This housing carries a robot's tilting tool head and the drive that tilts it. Take the tilt axis as Y and forward as X. At x = -631 mm it meets a 255 mm flange with a 171.88 mm spigot, 5 mm high, and twelve M12 screws on a 224 mm circle. The head is 160 mm wide about y = 0, widens to 200 mm at its round nose from 131 mm in front of the axis, sweeps 130 mm behind the axis and tilts ±100°. Its reducer has a 184 mm barrel and twelve M8 screws on 204 mm, and seats at y = -130. Opposite, a bearing support with a 90 mm pilot and six M6 screws on 108 mm seats at y = 115. From the reducer's side enter a motor at x = -280 (143 mm pilot, four M10 on 165 mm, body 120 mm across the flats and 139 mm over its bevelled corners, 245 mm long) and a 30 mm idler pin at x = -160. Cables come through the rear and are plugged in from the left. There the head's own motor has a connector on two M6 screws, 60 mm apart in height about x = -140, z = 44. The head brings 3.7 kN and 1.4 kN m, with 2.7 kN m peak drive torque. Dusty, wet hall; 300 a year.

The shape is a fork in front and a closed box behind, with the motor lying across the box. Ductile iron, sand-cast on a core, gives both in one piece.

The fork is 206 mm wide inside, which leaves 23 mm on each side of the head at the axis, but only 3 mm where its 200 mm nose passes the reducer's side of the fork. Its root lies at x = -150, 20 mm behind the head's sweep, and has two threads for polyurethane dampers. The 136 mm core hole between them is shut with a rubber cap.

The reducer bore, motor bore and idler hole are all cut from the flat face at y = -130 in one clamping. That holds the gear centres of 160 and 120 mm without adjustment. The same face takes the gear cover on twelve M6 threads and two dowels.

On the left, a 250 × 156 mm window gives access to the motor's plugs, and a cover on six M6 threads shuts it. The rear face is bored 172 mm for the spigot. The box walls are mostly 16 to 21 mm thick, and the lands round the covers carry 1.2° of draft. Machined faces are masked before painting.

The part in CadQuery (millimetres):

```python
"""Wrist housing."""

import math
import cadquery as cq

UPPER_ARM = 1556  # from the elbow's axis, from which WRIST_REAR counts too, to the tilt axis
STOCK = 3  # machining stock on castings
DRAFT = 2  # degrees
PITCH = {6: 1, 8: 1.25, 10: 1.5, 12: 1.75}  # ISO 261 coarse


def tan(degrees):
    return math.tan(math.radians(degrees))


def polar(radius, angle, x=0):
    return x + radius * math.cos(math.radians(angle)), radius * math.sin(math.radians(angle))


def ring(d, count, first=0, x=0):
    """A bolt circle."""
    return [polar(d / 2, first + 360 * k / count, x) for k in range(count)]


def along(circles, by, places):
    """Points by so much inside the outline round circles; places: (which circle, angle)."""
    return [polar(circles[k][1] - by, angle, circles[k][0]) for k, angle in places]


def section(x, half, right, left, n_left, n_right):
    """The outline across X at x: half the height along Z, and right to left along Y. n_left, n_right: 2 is an ellipse, 6 nearly square. Both halves lean in by the draft."""
    edges = []
    for high, power in ((left, n_left), (right, n_right)):
        lean = min(tan(DRAFT) * abs(high), 0.6 * half)
        fine = []
        for k in range(401):
            t = k * math.pi / 400
            rise = abs(math.sin(t)) ** (2 / power) if 0 < k < 400 else 0
            across = (half - lean * rise) * math.copysign(abs(math.cos(t)) ** (2 / power), math.cos(t))
            fine.append(cq.Vector(x, high * rise, -across))
        run = [0]
        for a, b in zip(fine, fine[1:]):
            run.append(run[-1] + (b - a).Length)
        points, i = [fine[0]], 0
        for k in range(1, 16):
            s = run[-1] * k / 16
            while run[i + 1] <= s:
                i += 1
            points.append(fine[i] + (fine[i + 1] - fine[i]) * ((s - run[i]) / (run[i + 1] - run[i])))
        points.append(fine[-1])
        ways = [cq.Vector(0, way * high, lean).normalized() * (run[-1] / 16) for way in (1, -1)]
        edges.append(cq.Edge.makeSpline(points, tangents=ways, parameters=list(range(17)), scale=False))
    return cq.Wire.assembleEdges(edges)


def even(rows, count):
    """Rows at even steps, on curves that pass through the given ones and never overshoot them."""
    steps = [math.hypot(b[0] - a[0], max(abs(v - u) for u, v in zip(a[1:4], b[1:4]))) for a, b in zip(rows, rows[1:])]
    rates = [[(v - u) / h for u, v in zip(a, b)] for a, b, h in zip(rows, rows[1:], steps)]
    slopes = [rates[0], *([2 * p * q / (p + q) if p * q > 0 else 0 for p, q in zip(a, b)] for a, b in zip(rates, rates[1:])), rates[-1]]
    out = []
    for i in range(count):
        s, k = i * sum(steps) / (count - 1), 0
        while k < len(steps) - 1 and s > steps[k]:
            s, k = s - steps[k], k + 1
        t, h = s / steps[k], steps[k]
        out.append([(1 + 2 * t) * (1 - t) ** 2 * a + t * (1 - t) ** 2 * h * p + t * t * (3 - 2 * t) * b + t * t * (t - 1) * h * q for a, b, p, q in zip(rows[k], rows[k + 1], slopes[k], slopes[k + 1])])
    return out


def body(rows, count):
    """A smooth solid along X through rows (x, half, right, left, fullness left, fullness right)."""
    return cq.Workplane(obj=cq.Solid.makeLoft([section(*row) for row in even(rows, count)]))


def land(circles, face, end):
    """A drafted land from the middle to y = end. Its outline wraps the two circles (x, radius) at y = face."""
    (x0, r0), (x1, r1) = circles
    turn = math.degrees(math.acos((r0 - r1) / (x1 - x0)))
    rims = []
    for y in (0, end):
        grow = (abs(face) - abs(y)) * tan(LAND_DRAFT)
        a, b = r0 + grow, r1 + grow
        rims.append(
            cq.Workplane("XZ", origin=(0, y, 0))
            .moveTo(x0 + a, 0)
            .threePointArc(polar(a, turn / 2, x0), polar(a, turn, x0))
            .lineTo(*polar(b, turn, x1))
            .threePointArc(polar(b, (turn + 180) / 2, x1), (x1 - b, 0))
            .threePointArc(polar(b, -(turn + 180) / 2, x1), polar(b, -turn, x1))
            .lineTo(*polar(a, -turn, x0))
            .threePointArc(polar(a, -turn / 2, x0), (x0 + a, 0))
            .close()
            .val()
        )
    return cq.Workplane(obj=cq.Solid.makeLoft(rims, True))


def bore(d, depth, lead=1):
    """The room of a bore with a chamfered mouth at the origin, going in along Y."""
    r = d / 2
    return (
        cq.Workplane("XY")
        .polyline([(0, 0), (r + lead, 0), (r, lead), (r, depth), (0, depth)])
        .close()
        .revolve(360, (0, 0, 0), (0, 1, 0))
    )


def tap(part, face, points, d, depth, through=0):
    """Threaded holes, with the tap drill's hole below them. through: the depth that the drill goes on to"""
    core = round(d - PITCH[d] + 0.01, 1)
    return part.copyWorkplane(face).pushPoints(points).cboreHole(core, d, depth, through or depth + 3 * PITCH[d], clean=False)


WRIST_REAR = 925
ARM_PILOT = 172
ARM_FLANGE_HOLES = ring(224, 12, 15)
WRIST_FLANGE_X = WRIST_REAR - UPPER_ARM
WRIST_RIGHT, WRIST_LEFT, FORK_Y, CROTCH_X = -130, 125, 103, -150
WRIST_ROWS = [
    (-612, 124, -124, 122, 2.1, 2.1),
    (-560, 128, -124, 121, 2.4, 2.3),
    (-480, 134, -124, 120, 3.4, 3),
    (-380, 137, -124, 120, 4.4, 4),
    (-250, 137, -124, 120, 4.6, 4.6),
    (-120, 130, -124, 120, 4.6, 4.6),
    (-40, 112, -124, 120, 4.6, 4.6),
]
WRIST_ROOM_ROWS = [
    (-604, 84, -84, 84, 2, 2),
    (-570, 104, -100, 100, 2.2, 2.2),
    (-480, 118, -104, 104, 2.9, 2.9),
    (-380, 121, -104, 104, 3.6, 3.6),
    (-260, 116, -104, 104, 4, 4),
    (-176, 113, -104, 104, 4, 4),
]
IDLER_X = -2.5 * (56 + 72) / 2
MOTOR_5_X = IDLER_X - 2.5 * (72 + 24) / 2
RIGHT_CIRCLES, LEFT_CIRCLES = [(0, 135), (MOTOR_5_X, 120)], [(0, 116), (-395, 100)]
LAND_DRAFT = 1.2
RIGHT_COVER_HOLES = [*along(RIGHT_CIRCLES, 8, [(0, a) for a in (-87, -45, 0, 45, 87)] + [(1, a) for a in (93, 135, 180, 225, 267)]), (-140, 119.5), (-140, -119.5)]
LEFT_COVER_HOLES = [*along(LEFT_CIRCLES, 11, [(0, -50), (0, 50), (1, 130), (1, 230)]), (-190, 97), (-190, -97)]
CROTCH_WINDOW_D = 136
GEARBOX_5_BARREL = 184
GEARBOX_5_HOLES = ring(204, 12, 15)
MOTOR_5_WINDOW = 143
MOTOR_5_HOLES = ring(165, 4, 45, MOTOR_5_X)
RIGHT_COVER_DOWELS = along(RIGHT_CIRCLES, 8, [(0, 22), (1, 202)])
SUPPORT_PILOT = 90
SUPPORT_FLANGE = 126
SUPPORT_FLANGE_T = 10
SUPPORT_HOLES = ring(108, 6)
IDLER_PIN_D, IDLER_SEAT = 30, 22
SCOOP_X, SCOOP_ROWS = -195, [(128, 80, 52), (142, 150, 84)]  # above and below the crotch: height, and half the length and width there

# the outside of the casting
flange_slope = math.degrees(math.atan2(129 - 112, 50 - 30))
flange_leg = 8 * tan(flange_slope / 2)  # from the corner to the ends of its 8 mm radius
flange = (
    cq.Workplane("XY")
    .moveTo(WRIST_FLANGE_X - STOCK, 0)
    .lineTo(WRIST_FLANGE_X - STOCK, 129)
    .lineTo(WRIST_FLANGE_X + 30 - flange_leg, 129)
    .tangentArcPoint(polar(flange_leg, -flange_slope, flange_leg))
    .lineTo(WRIST_FLANGE_X + 50, 112)
    .lineTo(WRIST_FLANGE_X + 50, 0)
    .close()
    .revolve(360, (0, 0, 0), (1, 0, 0))
)
wrist = (
    body(WRIST_ROWS, 14)
    .union(flange)
    .union(land(RIGHT_CIRCLES, WRIST_RIGHT, WRIST_RIGHT - STOCK))
    .union(land(LEFT_CIRCLES, WRIST_LEFT, WRIST_LEFT + STOCK))
)

# the fork, the scoops, the room inside and its windows
fork = (
    cq.Workplane("XY")
    .box(220 - CROTCH_X, 2 * FORK_Y, 360)
    .edges("|Z")
    .fillet(24)
    .translate(((220 + CROTCH_X) / 2, 0, 0))
)
(low, low_a, low_b), (high, high_a, high_b) = SCOOP_ROWS
scoop = (
    cq.Workplane("XY", origin=(SCOOP_X, 0, low))
    .ellipse(low_a, low_b)
    .workplane(offset=high - low)
    .ellipse(high_a, high_b)
    .loft(ruled=True)
)
service_window = (
    cq.Workplane("XZ", origin=(-315, 60, 0))
    .rect(250, 156)
    .extrude(-110)
    .edges("|Y")
    .fillet(156 / 2 - 1)
)
motor_window = cq.Workplane("XZ", origin=(MOTOR_5_X, 0, 0)).circle((MOTOR_5_WINDOW - 8) / 2).extrude(175)
rear_window = cq.Workplane("YZ", origin=(WRIST_FLANGE_X - 50, 0, 0)).circle(80).extrude(-590 - (WRIST_FLANGE_X - 50))
crotch_window = cq.Workplane("YZ", origin=(-200, 0, 0)).circle(CROTCH_WINDOW_D / 2).extrude(100)
wrist = (
    wrist.cut(fork)
    .cut(scoop)
    .cut(scoop.mirror("XY"))
    .cut(body(WRIST_ROOM_ROWS, 12))
    .cut(motor_window)
    .cut(service_window)
    .cut(rear_window)
    .cut(crotch_window)
)

# the machined faces, which look outward
right_face = cq.Workplane("XZ", origin=(0, WRIST_RIGHT, 0))
left_face = cq.Workplane(cq.Plane((0, WRIST_LEFT, 0), (1, 0, 0), (0, 1, 0)))
rear_face = cq.Workplane("ZY", origin=(WRIST_FLANGE_X, 0, 0))
support_face = left_face.workplane(offset=-SUPPORT_FLANGE_T)

# gear cover's face, with gearbox 5, motor 5 and the idler pin
wrist = (
    wrist.cut(right_face.rect(4000, 4000).extrude(60), clean=False)
    .cut(bore(GEARBOX_5_BARREL, -WRIST_RIGHT - FORK_Y + 1).translate((0, WRIST_RIGHT, 0)), clean=False)
    .cut(bore(MOTOR_5_WINDOW, 30, 0.5).translate((MOTOR_5_X, WRIST_RIGHT, 0)), clean=False)
    .cut(bore(IDLER_PIN_D, IDLER_SEAT).translate((IDLER_X, WRIST_RIGHT, 0)), clean=False)
)

# cable cover's face, with the support
cable_cover_face = cq.Workplane("XZ", origin=(-190, WRIST_LEFT, 0)).rect(630, 250).extrude(-(STOCK + 1))
support = (
    bore(SUPPORT_PILOT, WRIST_LEFT - SUPPORT_FLANGE_T - FORK_Y + 1)
    .rotate((0, 0, 0), (0, 0, 1), 180)
    .translate((0, WRIST_LEFT - SUPPORT_FLANGE_T, 0))
)
wrist = (
    wrist.cut(cable_cover_face, clean=False)
    .copyWorkplane(left_face)
    .hole(SUPPORT_FLANGE + 2, SUPPORT_FLANGE_T, clean=False)
    .cut(support, clean=False)
)

# flange, with the extender's pilot
extender = bore(ARM_PILOT, 6).rotate((0, 0, 0), (0, 0, 1), -90).translate((WRIST_FLANGE_X, 0, 0))
wrist = wrist.cut(rear_face.circle(268 / 2).extrude(4), clean=False).cut(extender, clean=False)

wrist = tap(wrist, rear_face, ARM_FLANGE_HOLES, 12, 23)  # extender
wrist = tap(wrist, right_face, GEARBOX_5_HOLES, 8, 17)  # gearbox 5 case
wrist = tap(wrist, right_face, MOTOR_5_HOLES, 10, 18)  # motor
wrist = tap(wrist, right_face.workplane(offset=-IDLER_SEAT), [(IDLER_X, 0)], 8, 17)  # idler's screw
wrist = tap(wrist, right_face, RIGHT_COVER_HOLES, 6, 14)  # gear cover
wrist = tap(wrist, left_face, LEFT_COVER_HOLES, 6, 13)  # cable cover
wrist = tap(wrist, support_face, SUPPORT_HOLES, 6, 14, through=16)  # support
wrist = tap(wrist, cq.Workplane("YZ", origin=(CROTCH_X, 0, 0)), [(0, 112), (0, -112)], 8, 14)  # dampers
wrist = tap(wrist, left_face, [(-140, -44 - 30), (-140, -44 + 30)], 6, 11)  # motor 6's connector

# gear cover's dowels
wrist = wrist.copyWorkplane(right_face).pushPoints(RIGHT_COVER_DOWELS).hole(6, 9, clean=False)

# one of the two drilled dots that stand in line when an axis is at zero
zero_mark = cq.Workplane("XY", origin=(0, FORK_Y + 6, LEFT_CIRCLES[0][1] + 1))
wrist = wrist.copyWorkplane(zero_mark).hole(4, 4, clean=False)

result = wrist
```
